The link between pushrod and control horn on a foam glider. Owners undo it to trim the aircraft, so it must open and shut by hand and shorten or lengthen the rod in fine steps.

Zero is the centre of the horn's hole, which is 1.65 mm wide in a blade 1.8 mm thick. The rod is spring wire of 1 mm with an M1 x 0.25 thread. It comes square to the hole's axis and ends 13 mm from zero in the neutral setting. A silicone sleeve, 4 mm long and cut from tube of 3 mm bore, is stretched over the part as a second lock. Keep the whole within 25 mm of zero and 6 mm across.

Normal pull is 1.2 N, and 13 N if a surface jams. There are four in each aircraft: 120,000 a year.

Opening by hand calls for legs that bend, so I choose PA6 and let the part be its own spring. Two legs, 1.2 mm thick and 12 mm long, stand 2.2 mm apart and straddle the blade with 0.2 mm a side.

One leg carries the 1.6 mm pin. Its end has a 1.45 mm neck and a 1.6 mm head, which snaps through a 1.5 mm eye in the other leg. That small overlap holds the pin at both ends, yet lets a thumbnail open it again. In a jam each end carries 6.5 N: 6.5 / 1.65 mm² = 4 MPa in the neck.

The mould parts in the plane of pin and rod, with one slide for the eye and one for the rod's bore, which both lie across its pull. The part is moulded with each leg 6.5 degrees open, which keeps the pin's head clear of the other leg. Shutting it strains the legs by 3 x 1.2 x 1.37 / (2 x 12²) = 1.7%, which nylon bears.

The 7 mm block behind the legs takes 6 mm of rod. Unhooked, one turn moves the clevis by 0.25 mm; hooked, the horn keeps it from turning.

The model, in build123d:

```python
"""Clevis. Snapped shut over its horn. The pin lies along z through the origin; the rod comes from -x."""

from build123d import *

PIN_D, CLEVIS_L, CLEVIS_FORK, CLEVIS_GAP, CLEVIS_LEG, CLEVIS_H = 1.6, 19, 12, 2.2, 1.2, 3.8
PIN_NECK = 1.45
PIN_HEAD = 0.6
LINK_PLAY = 0.05  # of the pin's neck in the eye, on the diameter
ROD_D = 1


def turned(profile):
    """A body of revolution about z, from (radius, z) corners."""
    with BuildPart() as shape:
        with BuildSketch(Plane.XZ):
            Polygon(*profile, align=None)
        revolve(axis=Axis.Z)
    return shape.part


def clevis_leg(way, opened):
    """The frame of the upper (way 1) or the lower leg, opened by so many degrees about its root: the middle of its inner face at the pin, z outward."""
    return Plane(Pos(-CLEVIS_FORK, 0, way * CLEVIS_GAP / 2) * Rot(0, -way * opened, 0) * Pos(CLEVIS_FORK, 0, 0) * Rot(90 - 90 * way, 0, 0))


def clevis_form(opened=0):
    """Two legs on a neck. The lower carries the pin, whose neck and head pass the upper once they are shut."""
    neck = CLEVIS_GAP - 0.05
    head = neck + CLEVIS_LEG + 0.1
    with BuildPart() as clevis:
        with Locations((-CLEVIS_FORK, 0, 0)):
            Box(CLEVIS_L - CLEVIS_FORK, CLEVIS_H, CLEVIS_GAP + 2 * CLEVIS_LEG, align=(Align.MAX, Align.CENTER, Align.CENTER))
        for way in (1, -1):
            with BuildSketch(clevis_leg(way, opened)):
                Rectangle(CLEVIS_FORK + 0.2, CLEVIS_H, align=(Align.MAX, Align.CENTER))
                Circle(CLEVIS_H / 2)
                if way > 0 and not opened:
                    Circle((PIN_NECK + LINK_PLAY) / 2, mode=Mode.SUBTRACT)
            extrude(amount=CLEVIS_LEG)
        pin = [(0, 0), (PIN_D / 2, 0), (PIN_D / 2, neck), (PIN_NECK / 2, neck), (PIN_NECK / 2, head), (PIN_D / 2, head), (PIN_D / 2 - 0.3, head + PIN_HEAD), (0, head + PIN_HEAD)]
        add(clevis_leg(-1, opened).location * turned([(r, -z) for r, z in pin]))
    return clevis.part


with BuildPart() as clevis:
    add(clevis_form())
    with BuildSketch(Plane.YZ.offset(-CLEVIS_L)):
        Circle(ROD_D / 2)  # M1: unhooked, the clevis is turned to set the surface's neutral; hooked, the horn locks it
    extrude(amount=CLEVIS_L - CLEVIS_FORK, mode=Mode.SUBTRACT)

result = clevis.part
```
